The hub joins a motor shaft to the sliding friction disc of its holding brake and passes 10 N m. It sits on a 17.02 mm seat, from a shoulder to a circlip 18 mm behind it, over a 5 x 5 x 16 key that stands 2 mm proud. The disc, of moulded phenolic, engages it from 11.9 to 16.5 mm behind the shoulder and must slide freely along it. At assembly a bearing shield with a 34 mm hole passes over the hub, and then the disc is pushed on from the rear, blind and up to 1.5 mm off centre. The disc's splines have 0.06 mm of play on each flank and 0.2 mm at the tips, and their mouth is chamfered by a further 0.4 mm on the flanks and 0.5 mm at the tips. Yearly need: 10,000.

Splines, keyway and bore all run along one axis, so the hub is pressed from powder and sintered, and only the bore is ground. At 17.00 mm it is a 0.02 mm press on the seat; the key takes the torque.

Twelve tapered splines, 31 mm over the tips and 27 mm at the roots, leave 1.5 mm a side in the 34 mm hole. Many teeth keep the load on the soft disc low: 10 N m at R14.5 is 690 N, or 57 N a tooth. The keyway lies under a tooth, and about 2.5 mm of wall remains at its corners.

The rear ends of the splines are chamfered over 1.2 mm, by 1.1 mm on the flanks and 0.9 mm at the tips, to catch the disc. These chamfers start at 16.8 mm, behind the disc's working place. With the disc's own chamfers and play they catch 0.9 + 0.5 + 0.2 = 1.6 mm at the tips and 1.1 + 0.4 + 0.06 = 1.56 mm on the flanks, so a disc 1.5 mm off centre still goes on. A chamfer of 0.7 mm on the flanks would catch only 1.16 mm, and such a disc would butt against the end of the hub. A 0.5 mm lead-in in the bore starts the press.

CAD program (CadQuery, mm):

```python
"""Brake hub. stock: in the bore, as sintered."""

import math
import cadquery as cq

SPLINES, SPLINE_TIP, SPLINE_ROOT, SPLINE_WIDTHS = 12, 31, 27, (2.8, 4.6)  # a tooth's width at its tip and root
HUB_CHAMFER = (1.1, 0.9, 1.2)  # on the flanks, on the tips, and along the shaft; with the disc's own they catch it 1.5 off centre
HUB_LAND, HUB_LEAD_IN = 0.15, 0.5  # the flat that the punch leaves round each chamfer; in the bore
HUB_LENGTH = 18
HUB_KEY, HUB_KEYWAY = (5, 5, 16, 3), 2.3  # DIN 6885 A
HUB_SEAT = 17


def turn(point, angle):
    c, s = math.cos(math.radians(angle)), math.sin(math.radians(angle))
    return (point[0] * c - point[1] * s, point[0] * s + point[1] * c)


def spline_corners(flank=0, radial=0):
    """The hub's outline, grown so far square to the flanks and at the tips and roots."""
    (narrow, wide), depth = SPLINE_WIDTHS, (SPLINE_TIP - SPLINE_ROOT) / 2
    slope = (wide - narrow) / 2 / depth
    root, tip, grown = SPLINE_ROOT / 2 + radial, SPLINE_TIP / 2 + radial, flank * math.hypot(1, slope) - radial * slope
    tooth = [(root, -wide / 2 - grown), (tip, -narrow / 2 - grown), (tip, narrow / 2 + grown), (root, wide / 2 + grown)]
    return [turn(p, 360 * k / SPLINES) for k in range(SPLINES) for p in tooth]


def spline(z, flank=0, radial=0):
    corners = spline_corners(flank, radial)
    sketch = cq.Sketch().polygon(corners + corners[:1]).vertices().fillet(0.5).reset()
    return sketch.moved(cq.Location(cq.Vector(0, 0, z)))


def hub_bore(stock=0):
    keyway = HUB_SEAT / 2 + HUB_KEYWAY
    return (
        cq.Workplane("XY")
        .circle(HUB_SEAT / 2 - stock)
        .extrude(HUB_LENGTH)
        .union(cq.Workplane("XY").center(0, keyway / 2).rect(HUB_KEY[0], keyway).extrude(HUB_LENGTH))
    )


stock = 0

flank, radial, length = HUB_CHAMFER
hub = cq.Workplane("XY").placeSketch(spline(0)).extrude(HUB_LENGTH - length)
chamfered = (
    cq.Workplane("XY")
    .placeSketch(spline(HUB_LENGTH - length, -HUB_LAND, -HUB_LAND), spline(HUB_LENGTH, -flank, -radial))
    .loft(ruled=True)
)
lead_in = cq.Solid.makeCone(HUB_SEAT / 2 + HUB_LEAD_IN, HUB_SEAT / 2 + HUB_LAND - stock, HUB_LEAD_IN)

result = hub.union(chamfered).cut(hub_bore(stock)).cut(cq.Workplane(obj=lead_in))
```
